Design the top of a throwaway photoresist filter, 30,000 a year. Heights are from its lower face, angles from the direction in which it slides into a holder. At height 0 it joins HDPE parts: a bowl ring 66.4/75.2 mm, a flat element cap 61 mm across with a 17.4 mm eye, and a central feed tube 12/8 mm. Clean resist leaves the eye round the tube for the outlet; gas outside the cap goes to the vent. Plain spigots reach down to 15.7 mm: inlet 12.7 mm, central; outlet 12.7 mm at 25.3 mm, 38°; vent 9.5 mm at 25.3 mm, -52°. Their O-rings (12.42 and 9.25 x 1.78 mm) are shut in by retainers seated at 25.7 mm, with noses 15.3 and 12.1 mm across, 2.8 mm long. Rails 1.5 mm thick and 64 mm apart, tops at 8.5 mm, carry edges 70 mm apart and 2.8 mm thick. Loads: 0.39 MPa inside, 260 N downward.

One HDPE injection moulding can hold every passage if all of them lie along the mould's pull. Two slides form the underside of the flange.

- **Deck:** plain, at 4 mm thick and 56 mm across, it would see 0.75 x 0.39 x 28²/4² = 14 MPa. Ribs 2.2 mm thick and 10.5 mm deep meet the element cap and make a closed box with dry pockets.
- **Clean side:** a channel runs from the eye round the inlet's boss, and its ceiling climbs 2.5° to the outlet.
- **Gas side:** a groove outside the element cap climbs 0.6° to a notch into the vent.
- **Sockets:** open counterbores, 15.4 and 12.2 mm, have no undercut. With the noses home, each gland is 2.4 mm wide.
- **Flange:** 130 N a side at a 3.5 mm lever gives an average of 130 x 3.5 x 6/(70 x 2.8²) = 5 MPa. The 63 mm neck clears the rails by 0.5 mm a side. A raised grip turns both corners of the long end.

CAD program (FreeCAD, mm):

```python
"""Head."""

import FreeCAD as App
import Part
from FreeCAD import Vector
from math import cos, radians, sin, tan

DRAFT, DEEP_DRAFT = 1, 0.6
SLOPE, DEEP_SLOPE = tan(radians(DRAFT)), tan(radians(DEEP_DRAFT))
FIT, PLAY = 0.2, 0.1  # a side: where one moulding locates another, and round a spigot
BEAD_R = 37.6
BEAD_H = 2
WELD_R = 33.2
SKIRT_R, SHOULDER_Z, SHOULDER_FILLET = 36.8, 6, 3.5
NECK_R, NECK_WALL = 31.5, 3.5
FLANGE_Z, FLANGE_T, FLANGE_W, FLANGE_NOSE, FLANGE_TAIL, FLANGE_CORNER = 8.5, 2.8, 70, 28, 42.5, 2.5
GRIP_T, GRIP_H, GRIP_L, GRIP_RETURN = 3, 3.7, 68, 11
GUSSET_T, GUSSET_H, GUSSET_R, GUSSET_ANGLE = 1.6, 5, 41, 52
RING_R, RING_T, RING_Z = 32.5, 2.5, 18.3
DECK_Z, DECK_T = 14.5, 4
RIBS, RIB_T = 6, 2.2  # ribs and channel walls, welded to the top end cap; the outlet channel stands for one rib
GAS_R, GAS_H, GAS_TILT, CHANNEL_TILT = 30, 2.6, 0.6, 2.5  # the gas groove climbs to the vent, the channel to the outlet
PORT_PITCH, OUTLET_ANGLE, VENT_ANGLE, PORT_Z = 25.3, 38, -52, 27.7
PORT = (19.2, 15.4, 12.7, 8)  # AS568-014 ring on a plain 1/2 inch spigot
VENT = (15.4, 12.2, 9.5, 4.5)  # AS568-012 ring on a plain 3/8 inch spigot
GLAND_Z = 20.5
POCKET_Z = 13
RETAINER_T = 2
SOCKET_Z = PORT_Z - RETAINER_T
LIP_T = 1.3
FEED_R = 6
CORE_R = 13
CORE_T = 2.8
EYE_R = CORE_R - CORE_T - FIT - LIP_T  # the filtrate's way through the top end cap

ORIGIN, UP = Vector(0, 0, 0), Vector(0, 0, 1)


def polar(r, angle, z=0):
    return Vector(r * cos(radians(angle)), r * sin(radians(angle)), z)


SOCKETS = [(PORT, 0, 0), (PORT, PORT_PITCH, OUTLET_ANGLE), (VENT, PORT_PITCH, VENT_ANGLE)]


def outline(corners):
    """A closed wire round corners (point, fillet); fillet 0 leaves the corner sharp."""
    points = [point for point, _ in corners]
    bends = []
    for n, (point, radius) in enumerate(corners):
        if not radius:
            bends.append((point, None, point))
            continue
        before = (points[n - 1] - point).normalize()
        after = (points[(n + 1) % len(points)] - point).normalize()
        half = before.getAngle(after) / 2
        middle = (before + after).normalize() * (radius / sin(half) - radius)
        reach = radius / tan(half)
        bends.append((point + before * reach, point + middle, point + after * reach))
    edges = []
    for n, (start, middle, end) in enumerate(bends):
        if middle is not None:
            edges.append(Part.Arc(start, middle, end).toShape())
        edges.append(Part.LineSegment(end, bends[(n + 1) % len(bends)][0]).toShape())
    return Part.Wire(edges)


def turned(*corners):
    """A solid of revolution from corners (r, z) or (r, z, fillet)."""
    section = outline([(Vector(c[0], 0, c[1]), c[2] if len(c) == 3 else 0) for c in corners])
    return Part.Face(section).revolve(ORIGIN, UP, 360)


def half_space(point, normal):
    """A block standing on the plane through point, on the side the normal points to."""
    block = Part.makeBox(200, 200, 100, Vector(-100, -100, 0))
    block.Placement = App.Placement(point, App.Rotation(UP, normal))
    return block


def socket_bore(groove, spigot):
    """Spigot pocket, and the open counterbore that takes the O-ring and its retainer."""
    pocket = spigot / 2 + PLAY
    return turned((0, POCKET_Z), (pocket, POCKET_Z), (pocket + (GLAND_Z - POCKET_Z) * DEEP_SLOPE, GLAND_Z), (groove / 2, GLAND_Z),
                  (groove / 2 + (SOCKET_Z - GLAND_Z) * DEEP_SLOPE, SOCKET_Z), (0, SOCKET_Z))


def slot(start, end, r, z):
    """A round-ended outline along x."""
    return Part.Wire([
        Part.LineSegment(Vector(start, -r, z), Vector(end, -r, z)).toShape(),
        Part.Arc(Vector(end, -r, z), Vector(end + r, 0, z), Vector(end, r, z)).toShape(),
        Part.LineSegment(Vector(end, r, z), Vector(start, r, z)).toShape(),
        Part.Arc(Vector(start, r, z), Vector(start - r, 0, z), Vector(start, -r, z)).toShape(),
    ])


def spoke(start, end, angle, width, height, taper):
    """A round-ended bar along a radius, standing on the weld face."""
    top_r = width / 2 - height * tan(radians(taper))
    bar = Part.makeLoft([slot(start, end, width / 2, 0), slot(start, end, top_r, height)], True, True)
    return bar.rotated(ORIGIN, UP, angle)


def head_hollows():
    """What is cored out under the deck. The top end cap shuts the pockets and the outlet channel"""
    room_r, ceiling_z, taper = NECK_R - NECK_WALL, DECK_Z - DECK_T, POCKET_Z * SLOPE
    port_r, vent_r = PORT[3] / 2, VENT[3] / 2
    outlet_at = room_r - port_r - 2 * FIT

    # The pockets stay dry
    pockets = turned((0, 0), (room_r, 0), (room_r - taper, ceiling_z, 1), (0, ceiling_z))
    for r, at in ((EYE_R, ORIGIN), (vent_r + 2 * taper, polar(PORT_PITCH, VENT_ANGLE))):
        pockets = pockets.cut(Part.makeCone(r + RIB_T, r + RIB_T + taper, POCKET_Z, at))
    pockets = pockets.cut(spoke(0, room_r, OUTLET_ANGLE, 2 * (port_r + taper + RIB_T), POCKET_Z, -DEEP_DRAFT))
    for n in range(1, RIBS):
        pockets = pockets.cut(spoke(EYE_R, GAS_R, OUTLET_ANGLE + n * 360 / RIBS, RIB_T, POCKET_Z, -DEEP_DRAFT))

    # The channel runs from the core, round the inlet's boss, to the outlet
    channel = Part.makeCone(EYE_R, EYE_R - taper, POCKET_Z)
    channel = channel.fuse(spoke(0, outlet_at, OUTLET_ANGLE, 2 * (port_r + taper), POCKET_Z, DRAFT))
    channel = channel.cut(Part.makeCone(FEED_R, FEED_R + taper, POCKET_Z))
    channel = channel.cut(half_space(Vector(0, 0, ceiling_z - 0.5), polar(-tan(radians(CHANNEL_TILT)), OUTLET_ANGLE, 1)))

    # Gas groove round the element's top, its notch into the vent, and the three passages
    groove = turned((GAS_R - PLAY, -GAS_H), (WELD_R + PLAY, -GAS_H), (WELD_R - PLAY, GAS_H, 2.2), (GAS_R + PLAY, GAS_H, 0.5))
    hollows = pockets.fuse(channel)
    hollows = hollows.fuse(groove.rotated(ORIGIN, polar(1, VENT_ANGLE - 90), GAS_TILT))
    hollows = hollows.fuse(spoke(PORT_PITCH, GAS_R - 1, VENT_ANGLE, 2 * (vent_r + taper), GAS_H + 0.7, DRAFT))
    for r, at in ((port_r - taper, ORIGIN), (port_r, polar(outlet_at, OUTLET_ANGLE)), (vent_r, polar(PORT_PITCH, VENT_ANGLE))):
        hollows = hollows.fuse(Part.makeCone(r + taper, r, POCKET_Z, at))
    return hollows.removeSplitter()


flange_top = FLANGE_Z + FLANGE_T


def grip_outline(inset, z):
    back, front = FIT - FLANGE_TAIL + inset, FIT - FLANGE_TAIL + GRIP_RETURN - inset
    inner_x = FIT - FLANGE_TAIL + GRIP_T - inset
    outer_y, inner_y = GRIP_L / 2 - inset, GRIP_L / 2 - GRIP_T + inset
    convex, concave = 1.3 - inset, 1.3 + inset
    return outline([
        (Vector(front, -outer_y, z), convex),
        (Vector(front, -inner_y, z), convex),
        (Vector(inner_x, -inner_y, z), concave),
        (Vector(inner_x, inner_y, z), concave),
        (Vector(front, inner_y, z), convex),
        (Vector(front, outer_y, z), convex),
        (Vector(back, outer_y, z), convex),
        (Vector(back, -outer_y, z), convex),
    ])


def flange_outline(inset, z):
    tail, nose, side = inset - FLANGE_TAIL, FLANGE_NOSE - inset, FLANGE_W / 2 - inset
    return outline([(Vector(x, y, z), FLANGE_CORNER - inset)
                    for x, y in ((tail, -side), (nose, -side), (nose, side), (tail, side))])


# A raised edge that turns both corners of the handle
grip = Part.makeLoft([grip_outline(0, flange_top), grip_outline(GRIP_H * SLOPE, flange_top + GRIP_H)], True, True)
grip = grip.makeFillet(1, [e for e in grip.Edges if e.CenterOfMass.z > flange_top + GRIP_H - 0.01])

# Guard ring and deck
head = turned((0, SHOULDER_Z), (RING_R, SHOULDER_Z), (RING_R - 0.2, RING_Z, 0.6), (RING_R - RING_T, RING_Z, 0.6),
              (RING_R - RING_T - 0.1, DECK_Z, 0.8), (0, DECK_Z))
# The flange lies on the rails of the manifold's holder, stainless sheet 1.5 thick
flange = Part.makeLoft([flange_outline(0, SHOULDER_Z), flange_outline((flange_top - SHOULDER_Z) * SLOPE, flange_top)], True, True)
head = head.fuse(flange).fuse(grip)
for angle in (GUSSET_ANGLE, -GUSSET_ANGLE):
    corners = [Vector(r, -GUSSET_T / 2, z) for r, z in
               ((NECK_R, flange_top), (GUSSET_R, flange_top), (NECK_R, flange_top + GUSSET_H))]
    gusset = Part.Face(Part.makePolygon(corners + corners[:1])).extrude(Vector(0, GUSSET_T, 0))
    head = head.fuse(gusset.rotated(ORIGIN, UP, angle))
for (outside, *_), r, angle in SOCKETS:
    foot_r = outside / 2 + (PORT_Z - SHOULDER_Z) * DEEP_SLOPE
    height = SOCKET_Z - SHOULDER_Z
    head = head.fuse(Part.makeCone(foot_r, foot_r - height * DEEP_SLOPE, height, polar(r, angle, SHOULDER_Z)))
head = head.removeSplitter()
for side in (-1, 1):  # the underside is drafted toward both long edges
    head = head.common(half_space(Vector(0, side * FLANGE_W / 2, FLANGE_Z), Vector(0, -side * DEEP_SLOPE, 1)))
# Weld bead, skirt, shoulder and neck
head = head.fuse(turned((0, 0), (BEAD_R, 0), (BEAD_R - 0.1, BEAD_H / 2, 1), (SKIRT_R, BEAD_H), (SKIRT_R - 0.4, SHOULDER_Z, SHOULDER_FILLET),
                        (NECK_R, SHOULDER_Z + 0.5, 0.8), (NECK_R, flange_top), (0, flange_top)))
head = head.cut(head_hollows())
for (_, groove, spigot, _), r, angle in SOCKETS:
    head = head.cut(socket_bore(groove, spigot).translated(polar(r, angle)))

result = head.removeSplitter()
Part.show(result)
```
